An endless HTD 5M belt, 15 mm wide, runs vertically past a lifting carriage, teeth inward. This block ties the carriage to it. Datum: the belt's middle, the plane of the belt's surface between its teeth, and the top of the carriage plate.

The plate, 8 mm thick, begins only 16 mm to the right of the belt's middle. It has two countersunk M5 holes, 25 and 37 mm to the right, 10.5 mm behind the belt plane. A pressure plate holds the belt from outside with four M4 screws, 28 mm across by 20 mm high, centred 20 mm above the carriage plate.

The other run of the belt has its tooth tips 35 mm behind the plane. To the left 25 mm are free, and upward 66 mm at the end of the stroke. The worst pull is 250 N, when the brake falls in. The belt must stay uncut and be removable. One per machine makes 150 a year.

Friction on a flat face would depend on screw torque, so the belt's teeth lock into grooves. Seven grooves at 5 mm pitch take 250 N, 36 N a tooth. Each is 3 mm wide, 2 mm deep and 19 mm long, so the belt can settle sideways.

The block is milled from 6061: 63 mm long, 20.5 mm deep and 40 mm high. It has to overhang the plate to reach the belt, and the belt's upward pull tips it about its right-hand end. Round that edge 250 N × 44 mm = 11 N m, which puts about 510 N on the M5 screw nearer the belt. Threads 14 mm deep hold that easily in aluminium.

Four M4 threads, 9 mm deep, stand beside the grooves for the pressure plate, so the endless belt goes in from the side. The back of the block keeps 14 mm from the other run.

CAD program (build123d, mm):

```python
"""Lift belt clamp. The origin is level with the top of the carriage plate, 166 to the right of the belt's middle and 86.5 behind the belt plane; x points right, y to the back."""

import math
from build123d import *

def local(at, angle, u, t=0):
    """The point u along the direction angle from at, and t to the left of it."""
    c, s = math.cos(math.radians(angle)), math.sin(math.radians(angle))
    return (at[0] + u * c - t * s, at[1] + u * s + t * c)


def polar(r, angle, t=0):
    return local((0, 0), angle, r, t)


def grid(at, dx, dy):
    return [(at[0] + i * dx / 2, at[1] + j * dy / 2) for i in (-1, 1) for j in (-1, 1)]


def mirrored(points):
    return [(p[0], -p[1], *p[2:]) for p in points]


BASE_Z, BASE_T = 70, 15
BASE_TOP = BASE_Z + BASE_T
TABLE_TOP = 1019
PIN_H = 6
BEARING_Z, BEARING = BASE_TOP - 2, (55, 120, 15)  # bore, outside, width
PULLEY_Z = BEARING_Z + BEARING[2]
PULLEY_T = 15
DISC_Z = PULLEY_Z + PULLEY_T
DISC_T = 8
DISC_TOP = DISC_Z + DISC_T
HTD5 = dict(pitch=5, back=1.17, land=0.57, depth=1.94, root=1.5, tip=0.7, groove=3.2, sink=2.16)
LIFT_X, LIFT_Y, LIFT_MOTOR_Z, IDLER_Z = -166, -68, DISC_TOP + 22, 2128
HAND_OVER = PIN_H + 5
BLADE_Z = TABLE_TOP + HAND_OVER
PLATE_Z = -52
PLATE_T = 8
PLATE_TOP = PLATE_Z + PLATE_T
LIFT_CLAMP_X, LIFT_CLAMP_Y, LIFT_CLAMP_H, LIFT_CLAMP_PITCH = (-185, -122), -66, 40, (28, 20)
LIFT_CLAMP_SCREWS = [(-141, -76), (-129, -76)]
LIFT_BELT = dict(HTD5, n1=24, n2=24, span=IDLER_Z - LIFT_MOTOR_Z, width=15, phase=(BLADE_Z + PLATE_TOP + 2.5 - LIFT_MOTOR_Z) % 5)
LIFT_R = LIFT_BELT["n1"] * LIFT_BELT["pitch"] / (2 * math.pi)
PITCH = {2: 0.4, 3: 0.5, 4: 0.7, 5: 0.8, 6: 1, 8: 1.25, 10: 1.5, 12: 1.75}
LOW = (Align.CENTER, Align.CENTER, Align.MIN)


def outline(points):
    """A polygon; a third number rounds that corner."""
    with BuildSketch() as sketch:
        Polygon(*[p[:2] for p in points], align=None)
        for x, y, *radius in points:
            if radius:
                fillet(sketch.vertices().sort_by_distance((x, y, 0))[0], radius[0])
    return sketch.sketch


def rectangle(xs, ys, *radius):
    return [(xs[0], ys[0], *radius), (xs[1], ys[0], *radius), (xs[1], ys[1], *radius), (xs[0], ys[1], *radius)]


def raised(sketch, z0, z1, mode=Mode.ADD, plane=Plane.XY):
    extrude(plane.offset(z0) * sketch, amount=z1 - z0, dir=plane.z_dir, mode=mode)


def boss(d, z0, z1, points=((0, 0),), plane=Plane.XY, mode=Mode.ADD):
    with Locations(*[plane.location * Pos(*p, z0) for p in points]):
        Cylinder(d / 2, z1 - z0, align=LOW, mode=mode)


def holes(d, z0, z1, points=((0, 0),), plane=Plane.XY):
    boss(d, z0, z1, points, plane, Mode.SUBTRACT)


def blind(m, depth, points, plane):
    """Tapped holes that go down from the plane: the thread, and the tap drill's run-out."""
    holes(m, -depth, 0, points, plane)
    holes(tap_drill(m), -depth - 3 * PITCH[m], 0, points, plane)


def tap_drill(m):
    return round(m - PITCH[m] + 0.01, 1)


def underside(z):
    """Points on it have their y mirrored."""
    return Plane((0, 0, z), x_dir=(1, 0, 0), z_dir=(0, 0, -1))


def upright(at, angle):
    """An upright plane through at, whose x runs along angle and whose y is the height; it faces to the right."""
    return Plane((*at, 0), x_dir=(*polar(1, angle), 0), z_dir=(*polar(1, angle - 90), 0))


LIFT_LAND = LIFT_Y - LIFT_R + HTD5["land"]
LIFT_GROOVES = [(LIFT_X, z) for z in range(5, LIFT_CLAMP_H, HTD5["pitch"])]
LIFT_CLAMP_HOLES = grid((LIFT_X, LIFT_CLAMP_H / 2), *LIFT_CLAMP_PITCH)
GROOVE = (LIFT_BELT["width"] + 4, 3, 2)  # length, width, depth

face = upright((0, LIFT_LAND), 0)
with BuildPart() as part:
    raised(outline(rectangle(LIFT_CLAMP_X, (LIFT_LAND, LIFT_CLAMP_Y))), 0, LIFT_CLAMP_H)
    with BuildSketch(face):
        with Locations(*LIFT_GROOVES):
            SlotOverall(*GROOVE[:2])
    extrude(amount=-GROOVE[2], mode=Mode.SUBTRACT)
    blind(4, 9, LIFT_CLAMP_HOLES, face)
    blind(5, 14, mirrored(LIFT_CLAMP_SCREWS), underside(0))

result = part.part
```
